- Covers the top of a loader's engine bay and lets cooling air in.
- Datum: midway between the two front M6 threads, on top of their ledge. The ledge slopes 11.5° down to the rear. Threads at 280 mm left and right.
- Rear support: level bar, 241 mm lower, with M6 threads 907 mm behind the datum, again at ±280.
- Side walls: 420 mm either side of the centre.
- A baffle's edge rises to 152 mm below the datum, 740 behind it. Cooling air enters ahead of it, through at least 0.11 m².
- Engine air intake, 76 mm bore, 283 left and 630 behind, its mouth 171 below the datum: keep rain off it.
- Upright tailpipe, 60 mm, 255 left and 810 behind, with a 72 mm collar near its top, the collar's underside 159 below the datum. The cover is lifted on and off over it. The pipe rocks with the engine, whose rubber mounts stand 460 mm apart fore and aft, 1081 below the datum.
- Outdoors, rain and falling dust.
- 150 a year.

Two supports at different heights and slopes suggest one bent sheet. I cut it from 3 mm S235, bend it twice and paint it. At this volume a press tool would not pay.

The long front flat carries on the ledge's slope past the baffle, a steeper flat drops to the rear, and a short level flange lies on the bar. The bends also stiffen the sheet. It is 810 mm wide, 15 mm clear of each wall.

Seven slots, 26 mm wide and up to 690 mm long, end ahead of the baffle. Their pitch of 112 mm leaves closed strips 86 mm wide, and one of them lies over the 76 mm air intake. With every slot at full length, that stops only rain that falls straight: the next slot starts 2 mm beside the bore and 44 mm above it, so a slant of 3° lets rain in. The two slots beside the intake are therefore only 490 mm long, from the same front ends. They end 73 mm ahead of the bore and 66 mm above it, so rain must slant 48° to get in, and the seven still give 0.114 m².

The tailpipe comes through the steep flat, which slopes 36°. A round hole there looks shorter from above. At 92 mm it still leaves 72.7 mm after the sheet's thickness, so the 72 mm collar just passes. Bolted down, though, a sheet with that hole leaves the 60 mm pipe only 6.4 mm fore and aft. When the engine's mounts give 1.7 mm, down at one end and up at the other, the pipe moves 3.4 / 460 × 890 = 6.6 mm and strikes the sheet. So the hole is 92 mm wide but stretched to 108 mm along the slope, which leaves the pipe 12.8 mm each way. I ask the exhaust's designer to set the collar 20 mm higher on the pipe, where it rocks clear above the sheet. At the brief's height, its underside is level with the stretched hole's front edge and only 6.8 mm behind it, and the same rocking moves it 3.4 / 460 × 922 = 6.8 mm, enough to touch. The four fixing holes are 6.6 mm.

The model is of the sheet alone, without the pipe or its collar.

The model, in OpenSCAD:

```openscad
// Grille. x runs to the left, y to the rear and z up, from the machine's own origin: the brief's datum is at y = 495, z = 1551.4.

$fn = 96;

GRILLE = [[460, 1560], [1250, 1400, 6], [1372, 1311.5, 6], [1418, 1311.5]];  // y, z and the inside radius at each bend
GRILLE_T = 3;
GRILLE_HALF = 405;
GRILLE_SLOTS = [690, 690, 690, 690, 690, 490, 490];  // the slots' lengths, from right to left: the short ones keep slanting rain off the air intake
GRILLE_PITCH = 112;
GRILLE_BOLT_X = 280;
TOP_BAR_Y = 1390;
TOP_BAR_BOLT_Y = 12;
EXHAUST_X = 255;
M6_HOLE = 6.6;
BEND_STEPS = 12;
CUT = 20;

function bearing_of(p, q) = atan2(q.y - p.y, q.x - p.x);

function left_of(angle) = [-sin(angle), cos(angle)];

// The arc at a bend from bearing a to bearing b, moved to the left of a middle line of radius r.
function bend(p, r, a, b, by) =
    let (side = sign(b - a),
         centre = [p.x, p.y] + side * r * (left_of(a) + left_of(b)) / (1 + cos(b - a)))
    [for (i = [0 : BEND_STEPS]) centre + (by - side * r) * left_of(a + (b - a) * i / BEND_STEPS)];

// The path moved to its left; each corner keeps its centre.
function shifted(path, by, t) =
    let (n = len(path) - 1,
         ways = [for (i = [0 : n - 1]) bearing_of(path[i], path[i + 1])])
    concat(
        [path[0] + by * left_of(ways[0])],
        [for (i = [1 : n - 1]) each bend(path[i], path[i][2] + t / 2, ways[i - 1], ways[i], by)],
        [path[n] + by * left_of(ways[n - 1])]
    );

// The section of a bent sheet: its middle line, with the inside radius at each bend.
module band(path, t) {
    right = shifted(path, -t / 2, t);
    polygon(concat(
        shifted(path, t / 2, t),
        [for (i = [len(right) - 1 : -1 : 0]) right[i]]
    ));
}

// A slot with round ends, w wide and h long.
module oblong(w, h) {
    hull()
        for (j = [-1, 1])
            translate([0, j * (h - w) / 2])
                circle(d = w);
}

// The plane of a flat that runs from p to q in the side view: x across, y along it.
module slope(p, q) {
    translate([0, p.x, p.y])
        rotate([bearing_of(p, q), 0, 0])
            children();
}

module grille() {
    difference() {
        rotate([90, 0, 90])
            linear_extrude(height = 2 * GRILLE_HALF, center = true)
                band(GRILLE, GRILLE_T);

        slope(GRILLE[0], GRILLE[1])
            linear_extrude(height = CUT, center = true) {
                for (k = [0 : len(GRILLE_SLOTS) - 1])
                    translate([GRILLE_PITCH * (k - floor(len(GRILLE_SLOTS) / 2)), 75 + GRILLE_SLOTS[k] / 2])
                        oblong(26, GRILLE_SLOTS[k]);
                for (x = [-GRILLE_BOLT_X, GRILLE_BOLT_X])
                    translate([x, 36])
                        circle(d = M6_HOLE);
            }

        // the tailpipe rocks fore and aft with the engine
        slope(GRILLE[1], GRILLE[2])
            linear_extrude(height = CUT, center = true)
                translate([EXHAUST_X, 68])
                    oblong(92, 108);

        for (x = [-GRILLE_BOLT_X, GRILLE_BOLT_X])
            translate([x, TOP_BAR_Y + TOP_BAR_BOLT_Y, GRILLE[3].y])
                cylinder(d = M6_HOLE, h = CUT, center = true);
    }
}

grille();
```
